Under the wearer's foot in a leg orthosis lie screw heads, washers, two thin pressure films and their leads. This part covers them. Measure x forward from the ankle axis, and heights from the heel floor.

- Heel tray: inside half width 46 mm and rear wall at x -34, with a 10 mm cove where the walls meet the floor. Behind x 0 the walls close in a half oval.
- The tray's floor rises 4 mm between x 58 and 71, stays level to x 96, then slopes down at 18 deg to its front edge at x 120.
- Ahead of that lies a flat forefoot sole, 6 mm below the heel floor.
- A cloth toe cover has an inside half width of 53.5 mm at x 164 and 43.5 mm at x 206, and closes at x 242. Its middle lies 10 to 12 mm outward there.
- The films must still feel the foot's pressure.
- It bears body weight, 735 N, and sweat; three yearly.

The films read through this layer, so it must be soft and thin, yet hide the washers' edges. I choose 3 mm closed-cell foam, laser cut from sheet and stepped hot. No mould is needed.

A flat sheet would bridge the rise and the slope and wrinkle under the foot. So it is formed with two steps: 4 mm up at 17 deg, and 10 mm down at 18 deg, each with 5 mm bends. It then follows the floor, and bridges only the last few millimetres ahead of the tray's edge.

In the tray the half width is 36 mm, which is 46 less the 10 mm cove, and the heel end is at x -22, narrowed to keep inside the oval. The edges therefore stay on the flat and don't curl up the walls.

Ahead of the tray it widens to 50 mm half width at x 164, 3.5 mm inside the cloth, and follows the cover's outward turn. It ends at x 235, short of the closed toe. All corners are rounded.

CAD program (OpenSCAD, mm):

```openscad
/* Insole. Covers screws, sensors and leads, climbs the tray's arch and steps down over its lip.

The solid has y forward from the ankle axis (the brief's x), x outward, and z up from the heel floor.
Names that end in _Y, and the second figures in TRAY_SIDE and ARCH, are heights from the ankle axis instead. */

$fn = 96;

ANKLE_H = 75;
SOLE_T = 5;
TRAY_FRONT = 120;
TRAY_FLOOR = 6;
ARCH_RISE = 4;                                          // the floor thickens from the rear screws to the front ones
ARCH_RAMP = [58, 71];
OUTSOLE_T = 3;
INSOLE_T = 3;
INSOLE_BEND_R = 5;
INSOLE_HEEL = [[12, -22], [28, -13], [36, 4], [36, 132]];               // half width, along
TRAY_SIDE = [[-45, 8], [-8, 16], [14, 14], [48, -13], [102, -59], [TRAY_FRONT, -65]];
TOE_ROWS = [[76, 56, 69, 2], [98, 57, 62, 2], [120, 57, 54, 4], [142, 57, 45, 7], [164, 55, 36, 10],
            [186, 51, 28, 12], [206, 45, 22, 12], [224, 37, 18, 11], [238, 23, 15, 10], [244, 7, 12, 10]];

function heading(a, b) = atan2(b[1] - a[1], b[0] - a[0]);

module rounded_polygon(points, radius) {
    offset(r = radius) offset(r = -2 * radius) offset(delta = radius)
        polygon(points);
}

// Height of the bar's middle before step i
function level(steps, i, t) = i == 0 ? t / 2 : level(steps, i - 1, t) + steps[i - 1][1];

// The edge view of a bar that steps up or down, with two equal bends at each [start, rise, angle].
module joggles(steps, radius, t) {
    middle = radius + t / 2;
    depth = -60;
    corners = [
        [-50, t / 2],
        for (i = [0 : len(steps) - 1])
            let (rise = steps[i][1], angle = steps[i][2],
                 first = steps[i][0] + middle * tan(angle / 2),
                 z = level(steps, i, t))
            each [[first, z], [first + abs(rise) / tan(angle), z + rise]],
        [400, level(steps, len(steps), t)]
    ];

    module below_middle() {
        rounded_polygon(concat(corners, [[400, depth], [-50, depth]]), middle);
    }

    difference() {
        offset(delta = t / 2) below_middle();
        offset(delta = -t / 2) below_middle();
        // keep only the bar along the top
        translate([-60, depth - 10]) square([470, 40]);
        translate([-60, depth - 10]) square([20, 100]);
        translate([390, depth - 10]) square([20, 100]);
    }
}

FLOOR_Y = -ANKLE_H;
SOLE_Y = FLOOR_Y + OUTSOLE_T;
TRAY_Y = SOLE_Y + SOLE_T;
BED_Y = TRAY_Y + TRAY_FLOOR;
ARCH_Y = BED_Y + ARCH_RISE;
LIP_ANGLE = -heading(TRAY_SIDE[4], TRAY_SIDE[5]);
ARCH_END = TRAY_SIDE[4][0] + (TRAY_SIDE[4][1] - ARCH_Y) / tan(LIP_ANGLE);
LIP_FROM = TRAY_SIDE[4][0] + (TRAY_SIDE[4][1] - BED_Y) / tan(LIP_ANGLE);
ARCH = [[ARCH_RAMP[0], BED_Y], [ARCH_RAMP[1], ARCH_Y], [ARCH_END, ARCH_Y], [LIP_FROM, BED_Y]];
ARCH_ANGLE = heading(ARCH[0], ARCH[1]);
INSOLE_STEPS = [
    [ARCH_RAMP[0] - (INSOLE_BEND_R + INSOLE_T) * tan(ARCH_ANGLE / 2), ARCH_RISE, ARCH_ANGLE],
    [ARCH_END - INSOLE_BEND_R * tan(LIP_ANGLE / 2), TRAY_Y - ARCH_Y, LIP_ANGLE]
];

// One side of the outline, from heel to toe
function insole_side(side) = [
    for (p = INSOLE_HEEL) [side * p[0], p[1]],
    for (i = [4 : 7]) let (row = TOE_ROWS[i]) [side * (row[1] - 5) + row[3], row[0]],
    let (row = TOE_ROWS[8]) [side * (row[1] - 7) + row[3], row[0] - 3]
];

module insole_outline() {
    right = insole_side(1);
    left = insole_side(-1);
    rounded_polygon(concat(right, [for (i = [len(left) - 1 : -1 : 0]) left[i]]), 10);
}

module sole() {
    intersection() {
        rotate([90, 0, 90])
            linear_extrude(160, center = true)
                joggles(INSOLE_STEPS, INSOLE_BEND_R, INSOLE_T);
        linear_extrude(40, center = true)
            insole_outline();
    }
}

sole();
```
